- Holds a lift motor, hanging upside down, on the end of a drone's arm tube. 480 a year.
- Datum: middle of the motor's face; x outward, z up, in mm.
- Motor: base 46 across, four M4 threads on a 32 circle. Its 17 bore stays open above.
- Tube: 22 outside, 18 inside. Its axis passes x -72 at z 16.4 and falls 4.5° outward to its end near x -43. A 3 mm cross pin, 26 long, sits 15 from that end.
- Three leads come out of the tube and run over the motor to a controller that starts at x 32, on z 0.
- A heat sink hangs under z 0 on two M3 screws at x 25, y ±13.5.
- Pod skin: 29 above z 0 at x -72 over a width of 28, 30 at x -34.
- Loads: 85 N up, 2.4 N m about z, 2 N m of tilt at the hub. Blades pass at up to 193 Hz; stay above that.

Stiffness decides this part, and it needs a reamed socket at an angle to a flat face. I mill it from 6061-T6 and keep the tube's socket and the motor's face in one piece.

Beyond the socket it is a channel 40 mm wide with a 5 mm floor and 2.5 mm walls, 17 mm high. Just past the socket the moment is 85 x 26 + 2,000 = 4,210 N mm on 357 mm³: 12 MPa nominal, and an estimated 21 MPa at the worst corner. The walls are there for frequency; I expect about 270 Hz, to be tested.

The socket is 29 mm deep and reamed to 22.225 mm for the glue. Its block is 28 mm wide and 28.5 mm high, all that the pod allows. That leaves a roof of only 1 mm near the mouth, and the lead-in breaks through it over the last 0.4 mm.

A 12 mm way behind the socket lets the leads into the channel, and a 16 mm notch in the front of the floor lets them down to the controller.

The part in build123d (millimetres):

```python
"""Motor mount. The motor's face on z = 0."""

import math
from collections import namedtuple
from build123d import *

LEFT = 1
RIGHT = -1
FRONT = 1
REAR = -1
SIDES = (LEFT, RIGHT)
CLEAR = {2: 2.4, 3: 3.4, 4: 4.5, 5: 5.5}
ARM_DROOP = 4.5
MOTOR_X = 536
MOUNT_DROP = 10.7  # the motor's face below the tube's axis
Motor = namedtuple("Motor", "bell stator stack bolt_circle")
LIFT = Motor(72, 62, 15, 32)
TUBE_D = 22
TUBE_STARTS = {FRONT: 92, REAR: 104}
SOCKET_D = 22.225
SOCKET_MOUTH = 23.2
PIN_HOLE = 3.1
PIN_SETBACK = 15
SADDLE_WIDTH = 28
WIRE_WAY = 12
MOUNT_X, MOUNT_HEIGHT, MOUNT_SOCKET, MOUNT_BORE = (-72, -34), 28.5, 29, 18
CHANNEL, CHANNEL_FLOOR, CHANNEL_WALL, CHANNEL_RADIUS = (30, 40, 17), 5, 2.5, 8  # its front end, width and height
CHANNEL_FLARE, CHANNEL_FORK = (-46, -30), (16, 16)  # where it widens from the socket; x and width of the notch for the controller's leads
SINK_SCREWS = (25, 13.5)


def sin(degrees):
    return math.sin(math.radians(degrees))


def cos(degrees):
    return math.cos(math.radians(degrees))


def tan(degrees):
    return math.tan(math.radians(degrees))


def block(x0, x1, y0, y1, z0, z1):
    return Solid.make_box(abs(x1 - x0), abs(y1 - y0), abs(z1 - z0), Plane((min(x0, x1), min(y0, y1), min(z0, z1))))


def rod(d, start, end):
    start, end = Vector(start), Vector(end)
    return Solid.make_cylinder(d / 2, (end - start).length, Plane(start, z_dir=end - start))


MOUNT_IN_ARM = Pos(MOTOR_X, 0, 0) * Rot(0, -ARM_DROOP, 0) * Pos(0, 0, -MOUNT_DROP)


def spot(place, *point):
    return (place * Pos(*point)).position


def through(faces):
    return [Solid.extrude(face.moved(Pos(0, 0, -200)), (0, 0, 400)) for face in faces]


def bores(holes):
    return [rod(d, place.position, spot(place, 0, 0, -depth)) for place, d, depth in holes]


def drilled(place, d, depth):
    """A blind hole that ends in the drill's point; z points out of it."""
    point = Solid.make_cone(d / 2, 0, d / 2 / tan(59), Plane((0, 0, -depth), z_dir=(0, 0, -1)))
    return rod(d, (0, 0, 3), (0, 0, -depth)).fuse(point).moved(place)


def motor_screws(motor):
    return [(motor.bolt_circle / 2 * cos(a), motor.bolt_circle / 2 * sin(a)) for a in (45, 135, 225, 315)]


TUBE_END = MOTOR_X + MOUNT_X[0] / cos(ARM_DROOP) + MOUNT_SOCKET


def socket(place, depth):
    """A tube's socket, as drilled and reamed, and the wire way behind it; z points out."""
    lead = (SOCKET_MOUTH - TUBE_D) / 2
    mouth = Solid.make_cone(TUBE_D / 2, SOCKET_MOUTH / 2 + 1.5, lead + 1.5, Plane((0, 0, -lead)))
    return [drilled(place, TUBE_D, depth), rod(SOCKET_D, (0, 0, 3), (0, 0, 0.5 - depth)).moved(place), mouth.moved(place), drilled(place, WIRE_WAY, depth + 13)]


def mount_socket():
    return MOUNT_IN_ARM.inverse() * Pos(TUBE_END - MOUNT_SOCKET, 0, 0) * Rot(0, -90, 0), MOUNT_SOCKET


def pin_stations(end):
    """Along an arm: the cross pin near the tube's inner end, and the one in the motor mount."""
    return TUBE_STARTS[end] + PIN_SETBACK, TUBE_END - PIN_SETBACK


def mount_pin():
    return MOUNT_IN_ARM.inverse() * Pos(pin_stations(FRONT)[1], 0, 0) * Rot(90, 0, 0)


def pin_hole(pin):
    return pin * Pos(0, 0, SADDLE_WIDTH / 2 + 1), PIN_HOLE, SADDLE_WIDTH + 3


def sink_screws():
    return [(SINK_SCREWS[0], side * SINK_SCREWS[1]) for side in SIDES]


def mount_outline():
    (front, width, _), (start, end) = CHANNEL, CHANNEL_FLARE
    side = [(MOUNT_X[0], SADDLE_WIDTH / 2), (start, SADDLE_WIDTH / 2), (end, width / 2), (front, width / 2)]
    with BuildSketch() as plan:
        Polygon(*[(x, -y) for x, y in side], *side[::-1], align=None)
        fillet(plan.vertices().filter_by(lambda v: MOUNT_X[0] < v.X < 0), CHANNEL_RADIUS)
    return plan.sketch


def mount_openings():
    """Through the floor: the bore over the motor's shaft, and the notch in its front end."""
    with BuildSketch() as plan:
        Circle(MOUNT_BORE / 2)
        with Locations((CHANNEL_FORK[0], 0)):
            RectangleRounded(CHANNEL[0] - CHANNEL_FORK[0] + 6, CHANNEL_FORK[1], 6, align=(Align.MIN, Align.CENTER))
    return list(plan.faces())


def mount_pocket():
    """Between the walls; it runs out at the front."""
    with BuildSketch() as plan:
        with Locations((MOUNT_X[1], 0)):
            RectangleRounded(CHANNEL[0] + CHANNEL_RADIUS - MOUNT_X[1], CHANNEL[1] - 2 * CHANNEL_WALL, CHANNEL_RADIUS, align=(Align.MIN, Align.CENTER))
    return plan.face()


with BuildPart() as mount:
    extrude(mount_outline(), MOUNT_HEIGHT)
    add(block(MOUNT_X[1], CHANNEL[0], -CHANNEL[1], CHANNEL[1], CHANNEL[2], MOUNT_HEIGHT), mode=Mode.SUBTRACT)
    extrude(mount_pocket().moved(Pos(0, 0, CHANNEL_FLOOR)), MOUNT_HEIGHT, mode=Mode.SUBTRACT)
    add(through(mount_openings()) + socket(*mount_socket()) + bores([pin_hole(mount_pin())]), mode=Mode.SUBTRACT)
    with Locations(*motor_screws(LIFT)):
        Hole(CLEAR[4] / 2, CHANNEL_FLOOR)
    with Locations(*sink_screws()):
        Hole(3 / 2, CHANNEL_FLOOR)  # tapped M3

result = mount.part
```
